Behind a plate store, a nest holds one microplate for a robot to collect. The stand carries that nest at the right height above its wall bracket. 150 are needed each year.

Zero is on the machine's rear wall, midway between the bracket's two fixing screws. The bracket is a U with cheeks 65 mm apart inside. M5 screws pass through both cheeks 19 mm out from the wall, 13 mm above and below zero, in level slots. The fixing screws are M4 cap screws in upright slots that set the height, 18 mm left and right of zero. Their heads end 6.8 mm from the wall, and a fitter must still reach them from behind with the stand in place.

The nest's flat underside lies 120 mm above zero. Two M4 screws come down through it, 20 mm left and right, 19 mm from the wall. Nest and plate weigh 7 N and act 70 mm from the wall. It is wiped with 70% ethanol.

What is asked is an upright with one flat end and threads on three sides. A length of 65 x 15 mm 6061 flat bar gives that with two saw cuts and some drilling. The saw's error in height does not matter, since the bracket's slots take it up.

The 65 mm width fills the space between the cheeks, so the M5 screws clamp them without bending them. The bar is 142 mm long: 120 mm up to the nest and 22 mm down, which leaves 6.5 mm of metal below the lower M5 threads.

The load hangs 51 mm from the bar's middle. The nest bears on the bar's outer edge, 7.5 mm from its screws, and they pull with 7 x 43.5 / 7.5 = 41 N together. At the bar's weakest section, across its two 8 mm holes, the bending stress is 7 x 51 / 1,840 = 0.2 MPa.

These holes pass through the bar in line with the bracket's fixing screws. A ball-ended hex key goes through them, so the height can be set with the nest mounted.

The model, in OpenSCAD:

```openscad
// Station stand. The origin is midway through the bar's thickness, 19 mm straight out from the zero on the wall; +y points away from the wall.

$fn = 96;

STATION_W = 69;
STATION_H = 44;
STATION_T = 2;
STATION_Z = 89;
STATION_PITCH = 36;
STAND_PITCH = 26;
STAND_W = STATION_W - 2 * STATION_T;
STAND_T = 15;
STAND_SCREWS = [-20, 20];
NEST_DROP = 6;
CHANNEL_H = 11;
NEST_FLOOR = 5;
PLATTER_TOP = 146;
PITCH = 69;
FIRST_LEVEL = 14;
BLADE_Z = PLATTER_TOP + FIRST_LEVEL + PITCH;
BLADE_T = 2;
THREAD_PITCH = [[2, 0.4], [3, 0.5], [4, 0.7], [5, 0.8], [6, 1]];

NEST_Z = BLADE_Z + BLADE_T - NEST_DROP;
STAND_TOP = NEST_Z - CHANNEL_H - NEST_FLOOR - STATION_Z;

// Rotations that turn +z toward each axis
X = [0, 90, 0];
Y = [-90, 0, 0];
Z = [0, 0, 0];

eps = 0.01;

module block(x, y, z) {
    translate([x[0], y[0], z[0]])
        cube([x[1] - x[0], y[1] - y[0], z[1] - z[0]]);
}

// Holes into a face that looks toward way.
module drill(points, d, depth, way = Z) {
    for (p = points)
        translate(p)
            rotate(way)
                translate([0, 0, -depth])
                    cylinder(d = d, h = depth + eps);
}

module tap(points, m, depth, way = Z) {
    pitch = lookup(m, THREAD_PITCH);
    drill(points, m, depth, way);
    drill(points, m - pitch, depth + 3 * pitch, way);
}

module stand() {
    difference() {
        block([-STAND_W / 2, STAND_W / 2], [-STAND_T / 2, STAND_T / 2], [-STATION_H / 2, STAND_TOP]);
        tap([for (x = STAND_SCREWS) [x, 0, STAND_TOP]], 4, 9);
        for (side = [-1, 1])
            tap([for (k = [-1, 1]) [side * STAND_W / 2, 0, k * STAND_PITCH / 2]], 5, 11, X * side);
        drill([for (k = [-1, 1]) [k * STATION_PITCH / 2, STAND_T / 2, 0]], 8, STAND_T + eps, Y);
    }
}

stand();
```
